Between a screw head and a painted equipment ear we need a washer that spreads the load, keeps the head centred and spares the paint. Heights are from the ear's face.

The M6 screw has a 5.9 mm root where its neck meets the head. The head is 10.3 mm across and 4 mm high, with a 0.6 mm radius on its lower edge and a straight side that ends 1.7 mm above its seat. A driver works it from the front. The head's top may stand no more than 8 mm off the ear.

The ear has a slot 7 mm high and 10 mm wide, and the screw may sit 2 mm off its centre. Another washer may sit 15.875 mm away; closer holes will not both get one.

Clamping force reaches 2.5 kN. The set must stay light, and it lives indoors. Quantity: 5 million a year.

Paint and weight both point to plastic. I choose black PA6 with 30% glass fibre, injection moulded in a straight-pull tool parted at the foot.

The foot is 13.9 mm across, over a thin lip. With the screw 2 mm off centre, and the washer central on it, it reaches 4.95 mm on the far side, almost to the slot's end at 5 mm, and it clears a neighbour at 15.875 mm.

The floor is 3 mm thick, which puts the head's top at 7 mm. The bore is 6.2 mm, clear of the 5.9 mm root.

The cup is 10.7 mm across at its floor, 0.2 mm clear of the head all round. At 2.4 mm deep it passes the head's straight side and leaves 1.6 mm of head proud.

The outside tapers 4°, the cup 3° and the bore 1°, so all faces draw. The rim is rounded, and a shallow round mark on the side has an upright floor that draws too.

The head's flat bears on 34.8 mm², so 2.5 kN gives 72 MPa. Plain PA6 yields near 45 MPa once it has taken up moisture from room air, so in that the head would sink into the floor and the clamp would slacken. Hence the 30% glass fibre: with it the nylon bears about 100 MPa in that state, and it adds only 0.1 g. Even this nylon will creep and lose some preload.

The part in OpenSCAD (millimetres):

```openscad
// Washer, in black PA6 with 30% glass fibre.

$fn = 96;

washer_d = 13.7;
washer_h = 5.4;
washer_draft = 4;
lip_d = 13.9;
lip_h = 0.3;
cup_d = 10.7;
cup_depth = 2.4;
cup_draft = 3;
rim_r = 0.5;
floor_r = 0.3;
washer_hole = 6.2;
hole_draft = 1;
mark_d = 0.9;
mark_z = 2.4;
mark_turn = 22;
floor_h = washer_h - cup_depth;

function washer_radius(z) = washer_d / 2 - z * tan(washer_draft);

function unit(v) = v / norm(v);

// Arc of radius r that rounds the corner p between its neighbours a and b
function fillet(a, p, b, r, steps = $fn / 4) =
    let (
        u = unit(a - p),
        v = unit(b - p),
        half = acos(u * v) / 2,
        centre = p + unit(u + v) * r / sin(half),
        first = p + u * r / tan(half) - centre,
        start = atan2(first[1], first[0]),
        sweep = sign(cross(-u, v)) * (180 - 2 * half)
    )
    [for (i = [0 : steps])
        let (angle = start + sweep * i / steps)
        centre + r * [cos(angle), sin(angle)]];

module washer_profile() {
    lip_top = [washer_radius(lip_h), lip_h];
    rim_outer = [washer_radius(washer_h), washer_h];
    rim_inner = [cup_d / 2 + cup_depth * tan(cup_draft), washer_h];
    cup_corner = [cup_d / 2, floor_h];
    hole_top = [washer_hole / 2, floor_h];

    // Outer edge of the cup floor and both edges of the rim are rounded
    polygon(concat(
        [lip_top],
        fillet(lip_top, rim_outer, rim_inner, rim_r),
        fillet(rim_outer, rim_inner, cup_corner, rim_r),
        fillet(rim_inner, cup_corner, hole_top, floor_r),
        [
            hole_top,
            [washer_hole / 2 + floor_h * tan(hole_draft), 0],
            [lip_d / 2, 0]
        ]
    ));
}

// Round mark on the side, with an upright floor that draws; the gate itself lies under the foot
module mark() {
    rotate([0, 0, mark_turn])
        translate([0, -washer_radius(mark_z + mark_d * 0.6), mark_z])
            rotate([90, 0, 0])
                cylinder(d = mark_d, h = mark_d);
}

difference() {
    rotate_extrude() washer_profile();
    mark();
}
```
